Dirt enters a robot vacuum's bin through an upright chimney. When the fan stops, or the bin is carried away, the dirt must not fall back out. Positions are from the centre of the chimney's top.
- Chimney: oval, 76 x 13.6 outside, 73.2 x 10.8 inside.
- Fixing points: two posts, 6 mm across and level with the chimney, at x ±22, 13 behind the centre. Each has a shoulder 3.7 across and 0.4 high, and a screw with a 6 mm flange that stops on it.
- Open, it should throw the dirt forward and rise no more than 13.6 mm, where the filter's box begins.
- It must open on a small part of the fan's 1,200 Pa and close by itself.
- Hair and grit pass it all day.
- 60,000 a year.

A rigid flap would need a hinge, and hair would find it. A sheet that bends needs none, so this is 0.5 mm silicone, cut on a steel-rule die.

The blank is 76 x 24.4 mm with 3 mm corners. It covers the chimney to its outer edge, 1.4 mm beyond the opening. Two 3.9 mm holes slip over the shoulders. These are 0.4 high, so the screws squeeze the 0.5 mm sheet by a fifth and cannot crush it.

It bends just ahead of the posts, behind the chimney, so it opens toward the front and turns the dirt that way. The moving part is 16.4 mm long and reaches 11.6 mm up at 45 degrees, under the filter's box. It weighs 76 x 16.4 x 0.5 mm x 1.15 mg = 0.7 g; over an opening of about 680 mm² that is 10 Pa. Bending it takes more: with silicone of about 2.5 MPa, its stiffness is 2.5 x 76 x 0.5³ / 12 = 2 N mm², and to turn it 45 degrees (0.79 rad) the air must push at the opening's middle, 9.6 mm from the bend, with 2 x 2 x 0.79 / 9.6² = 0.034 N, or 50 Pa. Together that is about 60 Pa, a twentieth of the suction. Its weight and its own spring close it.

The model, in CadQuery:

```python
"""Dust flap, lying shut on the chimney's top at z = 0. The chimney's centre is at y = -16, and the front is toward -y."""

import cadquery as cq

INLET_Y = -16
NOZZLE = (76, 13.6, 5)
FLAP_SCREW = (22, -3)

FLAP_T = 0.5
FLAP_SHOULDER = 3.7

y0 = INLET_Y - NOZZLE[1] / 2
y1 = FLAP_SCREW[1] + 4.6

flap = (
    cq.Workplane("XY", origin=(0, y0, 0))
    .box(NOZZLE[0], y1 - y0, FLAP_T, centered=(True, False, False))
    .edges("|Z")
    .fillet(3)
    .faces(">Z")
    .workplane(origin=(0, 0, 0))
    .pushPoints([FLAP_SCREW, (-FLAP_SCREW[0], FLAP_SCREW[1])])
    .hole(FLAP_SHOULDER + 0.2)
)

result = flap
```
